A toy finger's middle bone is split on its middle plane, and this is the left half. Its rear hinge is the datum: a 2 x 20 mm steel pin in the previous bone's lugs, which end 5.3 mm from the middle plane. On the back of the finger they run on to 6.2 mm ahead of the pin, as cheeks that carry the fingertip's link. The fingertip hinges 38 mm ahead on a 2 x 18 mm steel pin, with lugs from 4.8 mm outward. A pulling link 4.8 mm wide acts on a 2 x 12 mm cross pin, 8 mm ahead and 6.3 mm toward the palm, with up to about 70 N. A second link of that width passes through to the tip. Round the front hinge sits a torsion spring, 5.5 mm inside and 5 mm long, whose 11 mm rear leg presses on this bone with up to 43 N mm. The right half brings a 2.5 mm peg and a 2.2 x 9.5 mm tapping screw, whose tip reaches 5.3 mm into this half. The finger is used indoors, and 150,000 halves a year are wanted.

I need bearings at both ends, a seat for the cross pin and a clear lane for two links, all in one half shell. Injection-moulded ABS with 1.5 mm walls does it, drawn across the finger so that every hole comes out of the mould straight.

The rear lug starts at 5.5 mm, outside its neighbour, and traps the hinge pin in a blind seat. The front lug lies inside the fingertip's, from 2.7 to 4.6 mm. Its 4.6 mm barrel runs on to the middle plane and carries the spring's coil.

The cross pin has a blind seat in a boss beside the links' lane, 2.7 mm from the middle plane. Half the load on 3.3 mm of pin gives 35 / (2 x 3.3) = 5.3 MPa. The spring's leg bears on a boss 29 mm ahead, which is also the socket for the other half's peg, so one boss does both jobs. A screw closes the shell.

Behind the cross pin's seat, the peg's socket and the screw's hole, solid bosses about 5.4, 4.8 and 4.8 mm across on a 1.5 mm wall would leave sink marks on the outside. So a core runs on from the floor of each hole to the wall: 1.5 mm across behind the pin, which still stops it, and behind the screw, and 2 mm behind the peg. At the wall the rings that are left are 1.5 to 2 mm thick. That is over the usual 60% of the wall, 0.9 mm, so all three may still show faintly, and most of all the pin's, which is the thickest, for its load.

The part in CadQuery (millimetres):

```python
"""Middle segment left."""

import math
import cadquery as cq

DRAFT = 0.6
WALL = 1.5  # thickness of the shell
PLAY, SNUG = 0.2, 0.05  # clearances of what runs, and of what is only trapped
TAKE_UP = 0.07  # a finger's bores are set off by this against its spring, so that it stands straight with its play taken up
PEG, PEG_GRIP, SOCKET_BOSS = 2.5, 3, 4.65  # pegs that locate two halves: diameter, depth of the socket, and the socket's boss
CRUSH_RIBS, CRUSH, CRUSH_ANGLE = 4, 0.2, 9  # ribs in a socket: how many, their interference across the peg, half the angle of a rib's foot
PIN, PIN_SEAT, BARREL = 2, 2.1, 4.6  # steel pins, the blind seats that trap them, and the lugs' diameter
PIN_CORE, PEG_CORE = 1.5, 2  # cores that run on to the wall behind a pin or screw, and behind a peg, against sink marks
PILOT = 1.7
SHELL_PILOT = 7.5  # the screw that closes a digit's halves: depth of its pilot hole
MIDDLE_LENGTH = 38
LONG_CRANK = (8, 6.3)
MIDDLE_LUGS = (2.7, 5.3, 11.7)
TIP_LUGS = (2.7, 4.6, 10.3)
HINGE_PIN = 20
CRANK_PIN = 12
TIP_SPRING = dict(wire=0.7, coil=6.2, turns=6, pitch=0.72, legs=(11, 13), bend=0, wound=70)  # mean diameter; degrees wound as drawn. 24 N mm open, 43 closed
LINK_W = 4.8
CHANNEL = LINK_W / 2 + 0.3
MIDDLE_SLOT = [(0, -8.8), (10.5, -8.8), (16.5, -3.3), (32, -3.3), (32, -3.9), (MIDDLE_LENGTH, -3.9)]
MIDDLE_CHEEK_ROOM = (7.4, -1.6)  # for the cheeks that carry the tip link: front y, top z
MIDDLE_SECTIONS = [(5, 15.7, 12.6), (22.5, 14.7, 12.2)]  # y, half width, half depth
MIDDLE_Z = 0.5
MIDDLE_SIDE = [(5.5, -14), (22, -14), (22, 14), (11.8, 14), (5.5, 7.8)]
MIDDLE_CREST = [(0, -11.3), (7.5, -10.6), (13.4, -5.6), (13.4, -0.6), (9, 1.4), (4.7, 10.8), (0, 11)]  # x, z
MIDDLE_CREST_PLAN = [(15, 10), (15, 31), (9.6, 38)]
MIDDLE_CREST_SIDE = [(17, -13), (37, -13), (37, -7), (30, 12), (17, 12)]
EAR_AT, EAR_D, EAR_OUT, EAR_SLANT = (26.5, 2.4), 12.6, 17, 7
MIDDLE_SCREW = (17, -7)
SIDE, PLAN, END = "YZ", "XY", "XZ"  # for outlines in (y, z), (x, y) and (x, z); END's normal is -y
FAR = 30  # past the outside of any digit


def slope(angle):
    return math.tan(math.radians(angle))


def moved(point, y=0.0, z=0.0):
    return point[0] + y, point[1] + z


def box(u0, u1, v0, v1):
    return [(u0, v0), (u1, v0), (u1, v1), (u0, v1)]


def both(half):
    """A whole outline from its right half."""
    return half + [(-u, v) for u, v in half[::-1] if u]


def grown(points, by):
    """The outline with every side moved outward."""
    corners = [cq.Vector(*p) for p in points]
    turn = math.copysign(1, sum(a.cross(b).z for a, b in zip(corners, corners[1:] + corners[:1])))
    out = []
    for k, corner in enumerate(corners):
        into = (corner - corners[k - 1]).normalized()
        onward = (corners[(k + 1) % len(corners)] - corner).normalized()
        new = corner + cq.Vector(into.y + onward.y, -into.x - onward.x) * (turn * by / (1 + into.dot(onward)))
        out.append((new.x, new.y))
    return out


def pad(plane, points, start, end, draft=DRAFT):
    """An outline drawn out along the plane's normal. It narrows from start to end, or widens with a negative draft."""
    return (
        cq.Workplane(plane)
        .workplane(offset=start)
        .polyline(points)
        .close()
        .workplane(offset=end - start)
        .polyline(grown(points, -abs(end - start) * slope(draft)))
        .close()
        .loft(ruled=True)
    )


def post(at, d, start, end, draft=DRAFT):
    """A round boss, peg or hole along x, drafted like a pad."""
    return (
        cq.Workplane(SIDE)
        .workplane(offset=start)
        .moveTo(*at)
        .circle(d / 2)
        .workplane(offset=end - start)
        .moveTo(*at)
        .circle(d / 2 - abs(end - start) * slope(draft))
        .loft(ruled=True)
    )


def bore(at, d, start, end, draft=0.5):
    """A cored hole, d across at start and widening toward end."""
    return post(at, d, start, end, -draft)


def pin_seat(at, start, length):
    """The blind seat, from x = start, for one end of a pin of that length."""
    return post(at, PIN_SEAT + SNUG, start, length / 2 + PLAY, 0.5)


def lug(at, wall_y, start, end, d=BARREL):
    """A hinge barrel on an arm from the end wall at wall_y."""
    arm = box(*sorted((at[0], wall_y)), at[1] - d / 2 + 0.2, at[1] + d / 2 - 1.2)
    return post(at, d, start, end).union(pad(SIDE, arm, start, end))


def socket(at, mouth, floor):
    """A clear hole with thin ribs, which the peg crushes."""
    pitch, clear = 360 / CRUSH_RIBS, (PEG + PLAY) / 2
    steps = ((-CRUSH_ANGLE, clear), (0, (PEG - CRUSH) / 2), (CRUSH_ANGLE, clear), (pitch / 2, clear + SNUG))
    corners = []
    for k in range(CRUSH_RIBS):
        for angle, r in steps:
            a = math.radians(k * pitch + angle)
            corners.append(moved(at, r * math.cos(a), r * math.sin(a)))
    return cq.Workplane(SIDE).workplane(offset=mouth).polyline(corners).close().extrude(floor - mouth)


def oval(y, half_width, half_depth, z):
    return cq.Workplane(END, origin=(0, y, z)).ellipse(half_width, half_depth, rotation_angle=180).val()


def middle_body(inset):
    past = -1 if inset else 0
    crest = (
        pad(END, grown(both(MIDDLE_CREST), -inset), 0, -2 * FAR, 0)
        .intersect(pad(SIDE, grown(MIDDLE_CREST_SIDE, -inset), past, FAR))
        .intersect(pad(PLAN, grown(both(MIDDLE_CREST_PLAN), -inset), -FAR, FAR, 0))
    )
    dome = (
        cq.Workplane("XY")
        .sphere(FAR)
        .translate((-FAR, 0, 0))
        .rotate((0, 0, 0), (0, 0, 1), EAR_SLANT)
        .translate((EAR_OUT - inset, *EAR_AT))
    )
    ear = post(EAR_AT, EAR_D + 0.4 - 2 * inset, past, EAR_OUT + 2).intersect(dome)
    ovals = [oval(y, half_width - inset, half_depth - inset, MIDDLE_Z) for y, half_width, half_depth in MIDDLE_SECTIONS]
    return (
        cq.Workplane(obj=cq.Solid.makeLoft(ovals, True))
        .intersect(pad(SIDE, grown(MIDDLE_SIDE, -inset), past, FAR))
        .union(crest)
        .union(ear)
    )


hinge = (MIDDLE_LENGTH, 0)
# the centre of the boss on which the torsion spring's rear leg bears
peg_at = moved(hinge, 2 - TIP_SPRING["legs"][0], -(TIP_SPRING["coil"] + TIP_SPRING["wire"] + SOCKET_BOSS) / 2 - 0.04)

# the room in the half shell, but for bosses that reach from its wall to their face at x
room = middle_body(WALL)
hollow = room
for at, d, x in ((peg_at, SOCKET_BOSS, 0), (MIDDLE_SCREW, SOCKET_BOSS, 0), (LONG_CRANK, SOCKET_BOSS + 0.6, CHANNEL)):
    hollow = hollow.cut(post(at, d, x, FAR, -DRAFT))

half = (
    middle_body(0)
    .cut(hollow)
    .cut(bore(MIDDLE_SCREW, PILOT - SNUG, SHELL_PILOT, 0))
    .cut(pad(SIDE, [*MIDDLE_SLOT, (MIDDLE_LENGTH, FAR), (0, FAR)], -1, CHANNEL, 0))
    .cut(pad(SIDE, box(0, MIDDLE_CHEEK_ROOM[0], -FAR, MIDDLE_CHEEK_ROOM[1]), -1, MIDDLE_LUGS[1] + PLAY))
)

half = (
    half.union(lug((0, 0), MIDDLE_SIDE[0][0] + 1, MIDDLE_LUGS[1] + PLAY, MIDDLE_LUGS[2]))
    .cut(pin_seat((0, 0), MIDDLE_LUGS[1] + PLAY, HINGE_PIN))
    .union(lug(hinge, MIDDLE_LENGTH - 4.8, *TIP_LUGS[:2]))
    .cut(bore(moved(hinge, TAKE_UP), PIN + PLAY, *TIP_LUGS[:2]))
)

# The barrel runs on to the middle plane, inside the coil of a torsion spring
half = half.union(post(hinge, BARREL, TIP_LUGS[0], 0)).cut(post(moved(hinge, TAKE_UP), PIN + PLAY, 0, TIP_LUGS[0], 0))

half = half.cut(pin_seat(LONG_CRANK, CHANNEL, CRANK_PIN)).cut(socket(peg_at, 0, PEG_GRIP))

# cores from the floors of blind holes to the wall of the room, so that the bosses aren't solid there
for at, d, floor in ((LONG_CRANK, PIN_CORE, CRANK_PIN / 2 + PLAY), (peg_at, PEG_CORE, PEG_GRIP), (MIDDLE_SCREW, PIN_CORE, SHELL_PILOT)):
    half = half.cut(room.intersect(post(at, d, floor - 0.1, FAR, 0.5)))

result = half.mirror("YZ")
```
